Wanted: the link between shoulder and elbow of a SCARA robot that carries 3 kg at 400 mm. Datum: shoulder axis on the link's underside, x to the elbow, mm.

- Shoulder reducer, below: 70 mm pilot, 2 high, twelve M3 on a 61.4 circle; 38 N m peak. The motor shaft's end screw, on a 20 mm washer, stands 4.5 above the link's underside.
- Elbow reducer, above, at x = 225: 60 mm pilot, 2 high, twelve M3 on a 52 circle; 22 N m peak. The motor shaft's end screw, on a 12 mm washer, reaches 3.5 below the link's top.
- The base's top lies 3 below the link, the outer arm 4 above it.
- Shoulder stop at ±130.8°: carry two buffers, 28 x 35 x 12, that land flat on the base's sides, 50 from the axis, 68 behind it and 22.5 below the underside. 18 kN.
- Elbow stop at ±147.5°: the arm's buffers, 16 thick, land 50 to 85 from the elbow axis and must meet a face 6 from the centreline. They and the arm's lug behind them sweep out to 88, 1 deep into the link's top. 3.4 kN. The arm leaves 6 above the top for it.
- 5 mm gauge pins at (41, 34) and (189, 36).
- 1,000 a year.

Two round hubs joined by a beam, with both stops cast on, suit a gravity die: A356, 2° of draft, then milling from both sides. The beam is 90 mm wide and 29 mm thick. Two bays 20 mm deep, open below, take out weight and leave a 9 mm top.

The shoulder lug hangs 40 mm below the underside, so that a 35 mm high buffer fits on each flank. The flanks are angled to lie parallel, seen from above, to the base's sides at 130.8°; a buffer that landed on its edge would be squeezed unevenly. The base's sides also lean in 1° toward their top while the flanks are upright, so a buffer's lower edge touches 0.6 mm before its upper one, a small part of the 5 mm that 18 kN squeeze it. The lug's root has a 4 mm radius. Its outside is drawn upright, as milled, and would not leave a die like that: cast it with the 2° and 1 mm of stock at its tip, which makes 2.4 mm at its root, and mill it from below.

The elbow lug is 12 mm wide and 5 mm high. Tracks 2 mm deep are milled beside it, so the arm's buffers pass with 1 mm to spare; the same cut finishes the lug's flanks. Under the tracks the top is still 7 mm.

The reducer screws enter from the free side of each hub, with their heads in counterbores 4 mm deep.

The model, in CadQuery:

```python
"""Inner link."""

import math
import cadquery as cq

LEAD_IN = 0.5
EDGE_BREAK = 0.5  # on the cut edges of pieces that are too large to tumble
M3_CLEARANCE, M3_BORE = 3.4, (6, 4)

LINK_1 = 225
LIMB_R, LIMB_H, CAST_DRAFT, CAST_FILLET = 45, 29, 2, 3
SIZE_20_OUTPUT, SIZE_20_OUT_CIRCLE = 70, 61.4
SIZE_17_OUTPUT, SIZE_17_OUT_CIRCLE = 60, 52
OUTPUT_PILOT = 2
FOOT_T = 10
BASE_H = 134
BASE_HALF = 52
BASE_DRAFT = 1
ZERO_D, J1_ZERO, J2_ZERO = 5, (41, 34), 36
SHOULDER_GAP, ELBOW_GAP, LIMB_EDGE = 3, 4, 2
BAY_DEPTH = 20
LINK_BAYS = [(58, 28, 32), (155.5, 45, 72)]  # middle, length, width
HUB_ROOMS, GREASE_ROOM = [(0, 44, 18), (LINK_1, 36, 14)], (40, 8)
J1_STOP = 130.8
SHOULDER_PAD = (28, 35, 12)
SHOULDER_PAD_X = -68
SHOULDER_LUG_H, SHOULDER_LUG_HALF, SHOULDER_LUG_END, SHOULDER_LUG_ROOT = 40, 23, 124, 4
SHOULDER_PAD_Z = SHOULDER_PAD[1] / 2 - SHOULDER_LUG_H
FLANK_Y = BASE_HALF - (BASE_H + SHOULDER_GAP + SHOULDER_PAD_Z - FOOT_T) * math.tan(math.radians(BASE_DRAFT)) + SHOULDER_PAD[2]
LUG_NOSE = FLANK_Y / math.sin(math.radians(J1_STOP))
LUG_SHOULDER = LUG_NOSE - SHOULDER_LUG_HALF / math.tan(math.radians(J1_STOP))
SHOULDER_LUG = [
    (LUG_NOSE, 0),
    (LUG_SHOULDER, -SHOULDER_LUG_HALF),
    (SHOULDER_LUG_END, -SHOULDER_LUG_HALF),
    (SHOULDER_LUG_END, SHOULDER_LUG_HALF),
    (LUG_SHOULDER, SHOULDER_LUG_HALF),
]
SHOULDER_LUG_CORE = [(97.5, 0), (117, -22.5), (117, 22.5)]
STOP_LUG, STOP_LUG_W, TRACK_DEPTH, TRACK_CORNER, LUG_PLAY = (50, 85), 12, 2, 4.5, 1  # the lugs' ends, from the elbow's axis
STOP_LUG_H = ELBOW_GAP + TRACK_DEPTH - LUG_PLAY
FLANK_STOCK = 1  # the tracks take it off the cast lugs
TRACK_W = 46
LINK_TRACK = [(LINK_1 - back, STOP_LUG_W / 2 + y) for back, y in ((91, 0), (45, 0), (12, TRACK_W), (82, TRACK_W))]


def drafted(profile, x, z0, z1):
    """A profile extruded from z0 to z1, narrowing by the casting's draft."""
    return cq.Workplane(origin=(x, 0, z0)).placeSketch(profile).extrude(z1 - z0, taper=CAST_DRAFT)


def cored(profile, x, z0, z1, edge=CAST_FILLET):
    """A drafted body with a rounded far end: the outside of a casting, or a pocket in it."""
    return drafted(profile, x, z0, z1).faces(">Z").edges().fillet(edge)


def turned(profile):
    """A profile of (radius, z) revolved about the upright axis."""
    return cq.Workplane("XZ").polyline(profile).close().revolve(360, (0, 0), (0, 1))


def seat(d, depth):
    """A flat-bottomed bore with its lead-in."""
    return turned([(0, 0), (d / 2 + LEAD_IN, 0), (d / 2, LEAD_IN), (d / 2, depth), (0, depth)])


# The limb and its stop lug
stop_lug = cq.Sketch().rect(STOP_LUG[1] - STOP_LUG[0], STOP_LUG_W + 2 * FLANK_STOCK).vertices().fillet(1)
stop_lug_x = LINK_1 - sum(STOP_LUG) / 2
link = (
    cored(cq.Sketch().slot(LINK_1, 2 * LIMB_R), LINK_1 / 2, -2, LIMB_H, edge=LIMB_EDGE)
    .union(drafted(stop_lug, stop_lug_x, LIMB_H, LIMB_H + STOP_LUG_H))
    .edges(
        cq.selectors.BoxSelector(
            (LINK_1 - STOP_LUG[1] - 1, -STOP_LUG_W / 2, LIMB_H - 0.1),
            (LINK_1 - STOP_LUG[0] + 1, STOP_LUG_W / 2, LIMB_H + 0.1),
        )
    )
    .fillet(CAST_FILLET / 2)
    .copyWorkplane(cq.Workplane("XY"))
    .split(keepTop=True)
)

# The shoulder's lug, below the limb
shoulder_lug = (
    cq.Workplane("XY")
    .polyline(SHOULDER_LUG)
    .close()
    .extrude(-SHOULDER_LUG_H)
    .edges("|Z").edges(">>X[1]").fillet(3)
    .edges("|Z").edges("<X").fillet(2)
    .edges("|Z").edges(">X").fillet(8)
)
link = (
    link.union(shoulder_lug)
    .edges(
        cq.selectors.BoxSelector(
            (LUG_NOSE - 2, -SHOULDER_LUG_HALF - 1, -1),
            (SHOULDER_LUG_END + 1, SHOULDER_LUG_HALF + 1, 1),
            boundingbox=True,
        )
    )
    .fillet(SHOULDER_LUG_ROOT)
)

# Two bays, the stop lug's core and a room in each hub, all open below; the link is stout from its shoulder to the lug
for x, length, width in LINK_BAYS:
    link = link.cut(cored(cq.Sketch().rect(length, width).vertices().fillet(8), x, -2, BAY_DEPTH))
lug_core = cq.Sketch().polygon([*SHOULDER_LUG_CORE, SHOULDER_LUG_CORE[0]]).vertices().fillet(5)
link = link.cut(cored(lug_core, 0, -2 - SHOULDER_LUG_H, BAY_DEPTH, edge=LIMB_EDGE))
for x, d, deep in HUB_ROOMS:
    link = link.cut(cored(cq.Sketch().circle(d / 2), x, -2, deep))


def is_cut_edge(edge):
    """The edges of the lug's tip and of the underside, but for the lug's root."""
    c = edge.Center()
    at_root = (
        LUG_NOSE - SHOULDER_LUG_ROOT - 2 < c.x < SHOULDER_LUG_END + SHOULDER_LUG_ROOT + 1
        and abs(c.y) < SHOULDER_LUG_HALF + SHOULDER_LUG_ROOT + 1
    )
    return c.z < -1 or (c.z < 0.1 and not at_root)


link = link.faces("|Z").edges().filter(is_cut_edge).chamfer(EDGE_BREAK)

# Tracks beside the stop lug
track = (
    cq.Workplane(origin=(0, 0, LIMB_H - TRACK_DEPTH))
    .polyline(LINK_TRACK)
    .close()
    .extrude(TRACK_DEPTH + STOP_LUG_H)
    .edges("|Z")
    .fillet(TRACK_CORNER)
)
link = link.cut(track).cut(track.mirror("XZ"))

# Seats of the reducers' outputs
link = link.cut(seat(SIZE_20_OUTPUT, OUTPUT_PILOT))  # 70 H7
link = link.cut(
    seat(SIZE_17_OUTPUT, OUTPUT_PILOT).rotate((0, 0, 0), (1, 0, 0), 180).translate((LINK_1, 0, LIMB_H))
)  # 60 H7
link = link.cut(cq.Workplane(origin=(LINK_1, 0, LIMB_H)).circle(GREASE_ROOM[0] / 2).extrude(-GREASE_ROOM[1]))

# Screw holes of the outputs, their bores with a broken edge
top = cq.Workplane(origin=(0, 0, LIMB_H))
elbow_below = cq.Workplane(cq.Plane(origin=(LINK_1, 0, 0), xDir=(1, 0, 0), normal=(0, 0, -1)))
for plane, circle in ((top, SIZE_20_OUT_CIRCLE), (elbow_below, SIZE_17_OUT_CIRCLE)):
    link = (
        link.copyWorkplane(plane)
        .polarArray(circle / 2, 0, 360, 12)
        .cskHole(M3_BORE[0], M3_BORE[0] + 2 * EDGE_BREAK, 90, depth=M3_BORE[1])
    )
    link = link.copyWorkplane(plane).polarArray(circle / 2, 0, 360, 12).hole(M3_CLEARANCE)

# M3 taps for the pads on the shoulder lug's flanks
tap = turned([(0, 0), (1.5, 0), (1.5, 7.5), (1.25, 7.5), (1.25, 9), (0, 9.75)]).val()
flank = cq.Location((0, 0, 0), (0, 0, 1), -J1_STOP) * cq.Location(
    (SHOULDER_PAD_X, FLANK_Y, SHOULDER_PAD_Z), (1, 0, 0), -90
)
for y in (-9, 9):
    pad_tap = cq.Workplane(obj=tap.moved(flank * cq.Location((0, y, 0))))
    link = link.cut(pad_tap).cut(pad_tap.mirror("XZ"))

# Reamed holes for the zero pins
link = link.copyWorkplane(top).pushPoints([J1_ZERO]).cskHole(ZERO_D, ZERO_D + 2 * EDGE_BREAK, 90)
link = link.copyWorkplane(top).pushPoints([(LINK_1 - J2_ZERO, J2_ZERO)]).hole(ZERO_D)

result = link
```
